At the end of a knife arm, cables turn round behind a hand hole, and this removable cover keeps grease and fingers off them. It fits over a plate 98 mm wide, 75 mm high and 6 mm thick, which has an M3 thread in each of the two edges that lie 98 mm apart, in the middle of its thickness and 37 mm above its lower edge. The cables need 11 mm of depth in front of the plate, the arm moves up and down all day, and 60 covers are needed a year.

A shallow box that slips over the plate needs no seat of its own, and the plate's edges line it up. I fold it from one blank of 1.2 mm 304, with four walls round a flat front.

The walls are 21 mm deep. They cover the plate's 6 mm and reach 1 mm past its back, which leaves 12.8 mm inside for the cables. The inside is 98 × 75 mm, the plate's own size, so the thin walls spring lightly onto it.

Two 3.4 mm holes in opposite walls meet the threads, 4 mm from the rim. With the screws at the sides, the front stays smooth to wipe. Reliefs at the four corners let the walls fold without touching and leave slits up to 1.7 mm wide. No finger passes them, but grease would, so I have each slit filled with food-grade silicone from the front to 14 mm deep, where the plate begins. It cures before the cover is fitted, so that it doesn't stick to the plate and the cover comes off again. Unlike a weld, silicone still lets the walls spring.

The part in CadQuery (millimetres):

```python
"""Arm end cover.

x = 0 is the back of the plate, and the cover's front looks toward -x. z = 0 is the height of the threads,
37 mm above the plate's lower edge, and y = 0 lies 24 mm from one of the threaded edges.
"""

import cadquery as cq

CLEAR = {3: 3.4, 4: 4.5, 5: 5.5, 6: 6.6, 8: 9, 10: 10.5, 12: 13.5}  # clearance holes
THIN = 1.2
CROSS_ARM_Y = -400
CROSS_ARM_Z = 254
END_COVER = [(-424, 217), (-326, 217), (-326, 292), (-424, 292)]


def bend_radius(t):
    return t if t < 3 else t + 1


def folded(workplane, t, low, high, length):
    """A sheet folded back at both ends of the cover's front, from low to high outside."""
    r = bend_radius(t) + t
    return (
        workplane.moveTo(1, low)
        .lineTo(-20 + r, low)
        .tangentArcPoint((-20, low + r), relative=False)
        .lineTo(-20, high - r)
        .tangentArcPoint((-20 + r, high), relative=False)
        .lineTo(1, high)
        .lineTo(1, high - t)
        .lineTo(-20 + r, high - t)
        .tangentArcPoint((-20 + t, high - r), relative=False)
        .lineTo(-20 + t, low + r)
        .tangentArcPoint((-20 + r, low + t), relative=False)
        .lineTo(1, low + t)
        .close()
        .extrude(length)
    )


y0, y1 = END_COVER[0][0] - CROSS_ARM_Y - THIN, END_COVER[2][0] - CROSS_ARM_Y + THIN
z0, z1 = END_COVER[0][1] - CROSS_ARM_Z - THIN, END_COVER[2][1] - CROSS_ARM_Z + THIN

# the slits at its corners are filled with silicone from x = -20 to x = -6
sides = folded(cq.Workplane("XY", origin=(0, 0, z0 + 2 * THIN)), THIN, y0, y1, z1 - z0 - 4 * THIN)
top_and_bottom = folded(cq.Workplane("XZ", origin=(0, y1 - 2 * THIN, 0)), THIN, z0, z1, y1 - y0 - 4 * THIN)
holes = cq.Workplane("XZ", origin=(-3, y1, 0)).circle(CLEAR[3] / 2).extrude(y1 - y0)

result = sides.union(top_and_bottom).cut(holes)
```
